Ten covers a year are needed to keep fingers from the toothed belt of an exoskeleton's hip drive. Datum: joint axle, X toward the motor, Z outward from the base plate's inner face.

- Base plate: top at Z 6, 112 mm round at the axle, 72 mm wide at its end, X 168. M3 threads at (64, ±42) and (139, ±32.5).
- Belt: Z 16.8 to 31.8, free to drift out to 32. The large pulley's 101 mm flange tops at Z 34; it is fitted after the cover.
- Motor deck, already in place: Z 34 to 38, 42 mm wide from X 54, up to 69 mm beyond X 102.
- A driven plate sweeps Z 7 to 11 where X is under 53; a guard swings above Z 34 where X is under 50.
- A housing stands on Z 33.5 and shares the screws.
- Cables to hold on both sides, Z 45.5: 2.4 mm at X 73.8 (+Y side only), 4 mm at 87, 3 mm at 98.5 and 103.5. Their plugs reach Y ±40 at most and need 10 mm to draw. Another 4 mm cable passes near X 128.

The cover is a 2 mm wall that follows the base plate's outline, with much of its top open and cable holders outside. At ten a year I print it in PA12, which makes the holders in one piece with the wall and lets them flex.

Two openings let it go on in the right order. Beyond X 70 the top is open inside the wall, so the cover drops over the motor deck. Round the axle a 103 mm hole lets the pulley in later, with 1 mm round its flange.

Where the driven plate sweeps, the wall begins at Z 12, 1 mm above it. Four 9.5 mm pillars take the shared screws, so that tightening the housing doesn't crush the wall.

From the pulley's hole to X 70 the top is 1 mm thick, from Z 32.5 to 33.5. An underside at Z 32 is only 0.2 mm above the belt, which rubs on it once it drifts out to the pulley's flange. At Z 32.5 there is still 0.5 mm to the drifted belt, and the flat top leaves 0.5 mm to the guard.

On each side a trough ends in a 3 mm comb at Y 51 to 54, 11 mm beyond the plugs, so they can be drawn. Its holes are 0.2 mm under each cable's size and open upward through narrower slots: the cables press in and stay. A C-clip at X 128 on each side can hold the passing cable.

CAD program (CadQuery, mm):

```python
"""Belt cover."""

import math
import cadquery as cq

SIDES = {1: "left", -1: "right"}
CENTRES = 139
TEETH_Z = (17, 32)
FLANGE_D = 101
LINK_R = 56
LINK_T = 6
LINK_END = 168
HIP_END = (LINK_END, 72, 18)
WAIST_R, SHOULDER, SHOULDER_R = 42, (64, 42), 6                    # the base plate stays round as far as the guard swings
COVER_HOLES = [(x, s * y) for x, y in (SHOULDER, (CENTRES, 32.5)) for s in (-1, 1)]
INNER_CHEEK_Z = (7, 11)
BOSS_Z = 41.5
BOARD_T = 1.6
POWER_X = 101
BUS_X = 87
OPTICAL_X = 73.8
BELT_COVER_Z = 33.5                            # 0.5 under the guard
ROOF_Z = TEETH_Z[1] + 0.5                      # the top's underside, clear of a belt that has drifted out to the flange
DECK_SLOT_X = 50
DECK_HALF = 21
WALL = 2
POWER_D = 3
BUS_D = 4
READER_D = 2.4
PLUG_WINDOW, COMB_Y = (70, 110), (51, 54)      # the combs stand far enough out to let the plugs be drawn
CLIP_D, CLIP_L, CABLE_GRIP, MODULE_CLIP = 10, 8, 0.2, (128, 43, 17)   # clips and combs are narrower than the cable's sheath
SOCKET_PINS = {"Power connector": (13.1, 2.5, 1.9), "Tether connector": (16.4, 3.6, 2.7)}   # XT30PW, XT60PW: behind the mouth, half the pitch, hole
CLEAR = {2.5: 2.9, 3: 3.4, 4: 4.5, 5: 5.5}


def sin(degrees):
    return math.sin(math.radians(degrees))


def cos(degrees):
    return math.cos(math.radians(degrees))


BOARD_TOP = BOSS_Z + BOARD_T
PLUG_Z = BOARD_TOP + 2.4
POLES = [s * SOCKET_PINS["Power connector"][1] for s in (-1, 1)]


def rounds(diameter, z0, z1, at=((0, 0),)):
    """Round bosses, or holes, between two heights."""
    return cq.Workplane("XY", origin=(0, 0, z0)).pushPoints(at).circle(diameter / 2).extrude(z1 - z0)


def block(x, y, z):
    return (
        cq.Workplane("XY")
        .box(abs(x[1] - x[0]), abs(y[1] - y[0]), abs(z[1] - z[0]))
        .translate((sum(x) / 2, sum(y) / 2, sum(z) / 2))
    )


def hull(circles):
    """The outline of a belt laid counter-clockwise round circles (x, y, radius)."""
    pairs = list(zip(circles, circles[1:] + circles[:1]))
    normals = [math.degrees(math.atan2(b[1] - a[1], b[0] - a[0]) - math.acos((a[2] - b[2]) / math.dist(a[:2], b[:2]))) for a, b in pairs]
    on = lambda c, angle: (c[0] + c[2] * cos(angle), c[1] + c[2] * sin(angle))
    belt = cq.Workplane("XY").moveTo(*on(circles[-1], normals[-1]))
    for c, before, after in zip(circles, normals[-1:] + normals, normals):
        belt = belt.lineTo(*on(c, before)).threePointArc(on(c, before + (after - before) % 360 / 2), on(c, after))
    return belt.close()


def bus_clip(x, y, z):
    """A C-clip along X that the bus cable is pressed into; it opens away from the middle."""
    ends = (x - CLIP_L / 2, x + CLIP_L / 2)
    return (
        cq.Workplane("YZ", origin=(x, y, z))
        .circle(CLIP_D / 2)
        .circle((BUS_D - CABLE_GRIP) / 2)
        .extrude(CLIP_L / 2, both=True)
        .cut(block(ends, (y, y + math.copysign(CLIP_D, y)), (z - 0.4 * BUS_D, z + 0.4 * BUS_D)))
    )


def link_hull(nose, inset=0, end=HIP_END):
    """From the base plate's far end round the circles of a nose."""
    length, width, radius = end
    corners = [(length - radius, s * (width / 2 - radius), radius) for s in (-1, 1)]
    return hull([(x, y, r - inset) for x, y, r in corners + nose + [(x, -y, r) for x, y, r in nose[-2::-1]]])


def link_plan(z0, z1, inset=0):
    """The base plate's outline, extruded between two heights."""
    return (
        link_hull([(*SHOULDER, SHOULDER_R), (0, 0, WAIST_R)], inset)
        .extrude(z1 - z0)
        .union(cq.Workplane("XY").circle(LINK_R - inset).extrude(z1 - z0))
        .edges("|Z")
        .filter(lambda e: 0 < e.Center().x < WAIST_R)
        .fillet(SHOULDER_R + 1 + inset)
        .translate((0, 0, z0))
    )


(x0, x1), (comb, out), top = PLUG_WINDOW, COMB_Y, PLUG_Z + 3
cables = [(OPTICAL_X, READER_D), (BUS_X, BUS_D), *[(POWER_X + pole, POWER_D) for pole in POLES]]

cover = link_plan(LINK_T, BELT_COVER_Z)

# a trough on each side, with a comb that the cables are pressed into
trough = block((x0 + 0.5, x1 - 0.5), (-out, out), (BELT_COVER_Z - 3, top)).edges("|Z").fillet(2)
cover = cover.union(trough).cut(block((x0 + 2.5, x1 - 2.5), (-comb, comb), (BELT_COVER_Z, top)))
for x, d in cables:
    cover = cover.cut(
        cq.Workplane("XZ", origin=(x, 0, PLUG_Z)).circle((d - CABLE_GRIP) / 2).extrude(out, both=True)
    ).cut(block((x - 0.4 * d, x + 0.4 * d), (-out, out), (PLUG_Z, top)))

cover = (
    cover
    .cut(link_plan(LINK_T, ROOF_Z, WALL))
    .cut(link_plan(ROOF_Z, top, WALL).intersect(block((x0, LINK_END), (-LINK_R, LINK_R), (ROOF_Z, top))))
    .cut(rounds(FLANGE_D + 2, LINK_T, BELT_COVER_Z))
    .cut(block((-LINK_R, 53), (-LINK_R - 1, LINK_R + 1), (LINK_T, INNER_CHEEK_Z[1] + 1)))  # the driven plate swings here
    .cut(block((DECK_SLOT_X, x0), (-DECK_HALF - 0.5, DECK_HALF + 0.5), (ROOF_Z, BELT_COVER_Z)))  # it goes on over the motor deck
    .union(rounds(9.5, LINK_T, BELT_COVER_Z, COVER_HOLES))
    .cut(rounds(CLEAR[3], LINK_T, BELT_COVER_Z, COVER_HOLES))
)
for s in SIDES:
    x, y, z = MODULE_CLIP
    cover = cover.union(bus_clip(x, s * y, z))

result = cover
```
